This part carries the 96 wells of a single-use PCR plate and is what people and robots hold. Measure from the centre of its base.

- Outline: 127.76 x 85.48 mm, each within 0.25, for standard nests.
- Wells: a centred grid, 12 by 8 at 9 mm. Each needs a 6.4 mm hole from the top face at 15 mm down to 13.8, then 7.2 mm down to 13.5.
- Cycler block: 115 x 75 mm, rising inside to 13.3 mm.
- Lifting pins: 3.5 mm in diameter, in the long sides at ±27 and ±45 mm. Fingers of 9 x 3.5 mm enter the ends at ±29 mm. All are centred 12 mm up.
- Empty plates nest at 13 mm pitch or less and must not wedge.

A lid at 105 °C sits above, and a thumb can put 30 N on one well. Users find the H1 corner by touch. Make 2,000,000 a year.

The 105 °C lid calls for a plastic that stays stiff there, so I use polycarbonate, injection moulded in one shot.

Skirt and deck edge are 1.2 mm thick. The deck is 1.5 mm over the wells, where the holes leave only 2.6 mm between them. The block comes within 0.2 mm of it, so there is no room for ribs.

The foot is hollow and stepped. Its ledge, at 3.3 mm, lands on the next deck at 15 mm, so plates nest at 11.7 mm before the drafted skirts can wedge. Twelve inner guides leave 0.2 mm of play a side. Eight nearly upright pads on the long sides meet the nest wall, since the foot itself leans 5 degrees.

Pins enter windows of 4.5 x 4 mm and fingers enter windows of 10 x 4.7 mm, all formed by one slide a wall. They lift under the deck. A 4 mm cut in skirt and deck marks H1.

CAD program (build123d, mm):

```python
"""Frame."""

from math import radians, tan
from build123d import *

LENGTH, WIDTH, CORNER_R = 127.76, 85.48, 3.5
FLANGE_H, FLANGE_DRAFT, FLANGE_EDGE_R = 4.5, 5, 0.5
WALL, BLEND_R = 1.2, 0.3
RELIEF_L, RELIEF_H = 50, 0.2  # under the middle of each end
LEDGE_Z = FLANGE_H - WALL
SKIRT_L, SKIRT_W, SKIRT_R, DRAFT = 123.6, 81.6, 1.6, 1.5
DECK_Z, DECK_T, EDGE_R = 15, 1.2, 0.2
FIELD_T, FIELD_RAMP = 1.5, 70  # the deck is thicker where the holes weaken it
COVE_R, INSIDE_R = 0.6, 1.2  # inside the skirt: under the deck, and in its corners
KEY_CUT = 4  # cut corner at H1
COLUMNS, ROWS, PITCH = 12, 8, 9
WELLS = GridLocations(PITCH, PITCH, COLUMNS, ROWS)
HOLE_D = 6.4  # in the deck, filled by the neck
BEAD_D = 7.2  # PP doesn't bond to PC: a sunk bead and the rim shrink onto the deck between them
HEAD_Z, JAMB_R = 14, 0.2
SIDE_WINDOW_X, SIDE_STEP_W, SIDE_STEP_DEPTH = (-45, -27, 27, 45), 4.2, 0.7
SIDE_WINDOW_W, SIDE_SILL_Z, SIDE_SILL_R = 4.5, 10, 2.1
END_WINDOW_Y, END_STEP_W, END_STEP_DEPTH = (-29, 29), 9.4, 0.45
END_WINDOW_W, END_SILL_Z, END_SILL_R = 10, 9.3, 0.2
CHANNEL_W, CHANNEL_DEPTH = 8.8, 0.2  # shallower than the step, so that the wall behind it fills
BACKING_W = 9.2  # a pad inside keeps that wall's thickness
RIB_X, RIB_BASE, RIB_DEPTH, RIB_FLANK, RIB_DRAFT = (-54, -18, 18, 54), 2.6, 1.1, 55, 0.6
GUIDE_X, GUIDE_Y = (-54, -22.5, 22.5, 54), (-22.5, 22.5)
GUIDE_T, GUIDE_DEPTH, GUIDE_PLAY, GUIDE_LEAD_IN = 1, 1.5, 0.2, 0.4
LABEL_L, LABEL_H, LABEL_RISE = 41, 9, 0.1  # a matt texture, drawn as a low pad
RECESS_X, RECESS_W, RECESS_L, RECESS_R = 58, 5.4, 44, 2.5
CORNER_DIMPLE, GATE_DIMPLE, DIMPLE_D = (-57, -34), (-59, 0), 3
RECESS_DEPTH = 0.15


def lean(height, angle):
    return height * tan(radians(angle))


def on_walls(length, width, xs=(), ys=()):
    """Places on both long walls at xs and both end walls at ys; each one's y points inward."""
    sides = [Rot(Z=turn) * Pos(x, -width / 2) for x in xs for turn in (0, 180)]
    return sides + [Rot(Z=turn) * Pos(y, -length / 2) for y in ys for turn in (90, 270)]


def skirt_outline(radius):
    with BuildSketch() as plan:
        Rectangle(SKIRT_L, SKIRT_W)
        chamfer(plan.vertices().group_by(Axis.X)[0].sort_by(Axis.Y)[0], KEY_CUT)
        fillet(plan.vertices(), radius)
    return plan.sketch


def underside():
    """The open room inside foot and skirt, under the deck's thicker field, and the relief under the ends."""
    with BuildPart() as room:
        with BuildSketch():
            RectangleRounded(LENGTH - 2 * WALL, WIDTH - 2 * WALL, CORNER_R - WALL)
        extrude(amount=LEDGE_Z, taper=FLANGE_DRAFT)
        fillet(room.edges().group_by(Axis.Z)[-1], BLEND_R)
        with BuildSketch(Plane.XY.offset(LEDGE_Z)):
            offset(skirt_outline(INSIDE_R + WALL), lean(WALL, DRAFT) - WALL)
        extrude(amount=DECK_Z - DECK_T - LEDGE_Z, taper=DRAFT)
        fillet(room.edges().group_by(Axis.Z)[-1], COVE_R)
        with BuildSketch(Plane.XY.offset(DECK_Z - FIELD_T)):
            Rectangle(COLUMNS * PITCH, ROWS * PITCH)
        extrude(amount=FIELD_T - DECK_T, taper=-FIELD_RAMP, mode=Mode.SUBTRACT)
        with Locations(on_walls(SKIRT_L, SKIRT_W, ys=END_WINDOW_Y)):
            add(notch(BACKING_W, WALL + CHANNEL_DEPTH, LEDGE_Z, END_SILL_Z + WALL), mode=Mode.SUBTRACT)
        with BuildSketch():
            Rectangle(LENGTH + 2 * WALL, RELIEF_L)
        extrude(amount=RELIEF_H, taper=45)
    return room.part


def notch(width, depth, z0, z1):
    """A cut into the skirt, of this width at its floor z0, that follows the wall's draft."""
    floor = Plane.XY.offset(z0)
    with BuildPart() as cut:
        with BuildSketch(floor):
            Rectangle(width, 2 * (depth + lean(z0 - FLANGE_H, DRAFT)))
        extrude(amount=z1 - z0)
        draft(cut.faces().filter_by(Axis.Z, reverse=True), floor, -DRAFT)
        back = cut.faces().sort_by(Axis.Y)[-1]
        fillet(back.edges().sort_by(Axis.Z)[1:-1], JAMB_R)
    return cut.part


def window(width, sill_z, sill_r, outside):
    """An opening from the sill up to the deck. It tapers inward, from this far outside the wall."""
    with BuildPart() as cut:
        with BuildSketch(Plane.XZ.shift_origin((0, 0, sill_z))) as mouth:
            Rectangle(width, HEAD_Z - sill_z, align=(Align.CENTER, Align.MIN))
            fillet(mouth.vertices().group_by(Axis.Y)[-1], JAMB_R)
            fillet(mouth.vertices().group_by(Axis.Y)[0], sill_r)
        extrude(amount=-2 * WALL, taper=DRAFT)
        extrude(mouth.sketch, amount=outside, taper=-DRAFT)
    return cut.part


def windows(outside=WALL):
    """Four round-bottomed openings in each long wall and two rectangular ones in each end."""
    with BuildPart() as cuts:
        with Locations(on_walls(SKIRT_L, SKIRT_W, xs=SIDE_WINDOW_X)):
            add(window(SIDE_WINDOW_W, SIDE_SILL_Z, SIDE_SILL_R, outside))
        with Locations(on_walls(SKIRT_L, SKIRT_W, ys=END_WINDOW_Y)):
            add(window(END_WINDOW_W, END_SILL_Z, END_SILL_R, outside))
    return cuts.part


def stacking_guide():
    """A rib from the ledge to the foot, along the skirt of the plate below, with a lead-in."""
    height = LEDGE_Z - RELIEF_H
    top = lean(DECK_Z - FLANGE_H, DRAFT) - GUIDE_PLAY
    toe = (top - lean(height, DRAFT), -height)
    with BuildPart() as guide:
        with BuildSketch(Plane.YZ.shift_origin((0, 0, LEDGE_Z))) as side:
            Polygon((top, 0), (-GUIDE_DEPTH, 0), (-GUIDE_DEPTH, -height), toe, align=None)
            chamfer(side.vertices().sort_by_distance(toe)[0], GUIDE_LEAD_IN)
        extrude(amount=GUIDE_T / 2, both=True)
        draft(guide.faces().filter_by(Axis.X), Plane.XY.offset(LEDGE_Z), -RIB_DRAFT)
    return guide.part


flange_top = Plane.XY.offset(FLANGE_H)
with BuildPart() as frame:
    # Flange and its ribs
    with BuildSketch():
        RectangleRounded(LENGTH, WIDTH, CORNER_R)
    extrude(amount=FLANGE_H, taper=FLANGE_DRAFT)
    fillet(frame.edges().group_by(Axis.Z)[-1], FLANGE_EDGE_R)
    with BuildSketch():
        with Locations(on_walls(LENGTH, WIDTH, xs=RIB_X)):
            Trapezoid(RIB_BASE, RIB_DEPTH, RIB_FLANK, rotation=180, align=(Align.CENTER, Align.MAX))
    extrude(amount=FLANGE_H, taper=RIB_DRAFT)

    # Skirt and deck, with label fields and recesses
    with BuildSketch(flange_top):
        add(skirt_outline(SKIRT_R))
    extrude(amount=DECK_Z - FLANGE_H, taper=DRAFT)
    fillet(frame.edges().group_by(Axis.Z)[-1], EDGE_R)
    fillet(frame.faces().filter_by(flange_top).sort_by(Axis.Z)[1].inner_wires()[0].edges(), BLEND_R)
    with BuildSketch(flange_top):
        Rectangle(LABEL_L, SKIRT_W + 2 * LABEL_RISE)
        Rectangle(SKIRT_L + 2 * LABEL_RISE, LABEL_L)
    extrude(amount=LABEL_H, taper=DRAFT)
    with BuildSketch(Plane.XY.offset(DECK_Z)):
        with Locations((RECESS_X, 0)):
            RectangleRounded(RECESS_W, RECESS_L, RECESS_R)
        with Locations(CORNER_DIMPLE, GATE_DIMPLE):
            Circle(DIMPLE_D / 2)
    extrude(amount=-RECESS_DEPTH, mode=Mode.SUBTRACT)

    # Open underside, stacking guides, windows, steps and channels
    add(underside(), mode=Mode.SUBTRACT)
    with Locations(on_walls(SKIRT_L, SKIRT_W, GUIDE_X, GUIDE_Y)):
        add(stacking_guide())
    add(windows(), mode=Mode.SUBTRACT)
    with Locations(on_walls(SKIRT_L, SKIRT_W, xs=SIDE_WINDOW_X)):
        add(notch(SIDE_STEP_W, SIDE_STEP_DEPTH, DECK_Z - DECK_T, DECK_Z), mode=Mode.SUBTRACT)
    with Locations(on_walls(SKIRT_L, SKIRT_W, ys=END_WINDOW_Y)):
        add(notch(END_STEP_W, END_STEP_DEPTH, DECK_Z - DECK_T, DECK_Z), mode=Mode.SUBTRACT)
        add(notch(CHANNEL_W, CHANNEL_DEPTH, FLANGE_H, HEAD_Z), mode=Mode.SUBTRACT)

    # Holes for the wells, each counterbored from below for a bead
    with BuildSketch(Plane.XY.offset(DECK_Z)):
        with WELLS:
            Circle(HOLE_D / 2)
    extrude(amount=-FIELD_T, mode=Mode.SUBTRACT)
    with BuildSketch(Plane.XY.offset(DECK_Z - DECK_T)):
        with WELLS:
            Circle(BEAD_D / 2)
    extrude(amount=DECK_T - FIELD_T, mode=Mode.SUBTRACT)

result = frame.part
```
